A robot's lower arm is a hollow casting with motor cables inside. At the elbow they leave through the side of the hub. This part closes that opening and lets the cables out.

- The opening is 120 across, in a faced rim 160 across.
- Six M5 threads lie on a 138 circle round its centre; the screws are 12 long.
- Four cables come out in the middle as a bundle 21 across, and they flex whenever the elbow moves.
- One of the six screws also holds a hose clamp with a foot 2 thick.
- Spatter and dust are common; the screws behind the cap must be reachable for service.
- One per arm, 30 arms a year.

Only a hose clamp pulls on it, so a flat disc of 3 mm DC01 is enough, laser-cut with all its holes in one go.

It is 156 across: it laps the opening by 18 all round and stays inside the faced rim. The six holes are 5.5 for the M5 screws. A 12 mm screw keeps 9 mm in the casting, and 7 mm where the clamp's foot lies under its head.

The hole in the middle is 40. The cables would chafe on a bare 3 mm edge, so a rubber grommet goes in, and its bore of 32 leaves the bundle more than 5 mm all round. Left open, that ring, 5.5 mm wide, lets spatter and dust into the hub. So soft silicone sponge strip goes between the cables and is wound round the bundle there, to 35 across; the grommet squeezes its 7 mm to 5.5 and so holds it while the cables flex. With six screws out and the strip unwound, the cap stays on the cables but slides away along them, and the opening is free for a key beside the bundle.

The part in OpenSCAD (millimetres):

```openscad
// Elbow cap.

$fn = 192;
eps = 0.01;

CLEAR_5 = 5.5;
opening = 60;  // radius of the opening
CAP_T = 3;
CAP_RIM = 18;
CAP_HOLE = 40;

module ring(d, count, start = 0) {
    for (k = [0 : count - 1])
        rotate([0, 0, start + 360 * k / count])
            translate([d / 2, 0, 0])
                children();
}

module rod(d, z0, z1) {
    translate([0, 0, z0])
        cylinder(d = d, h = z1 - z0);
}

module cap_holes(opening) {
    ring(2 * opening + CAP_RIM, 6)
        rod(CLEAR_5, -eps, CAP_T + eps);
}

module cap() {
    difference() {
        rod(2 * (opening + CAP_RIM), 0, CAP_T);
        cap_holes(opening);
        rod(CAP_HOLE, -eps, CAP_T + eps);  // for the grommet; sponge strip round the cables fills its bore
    }
}

cap();
```
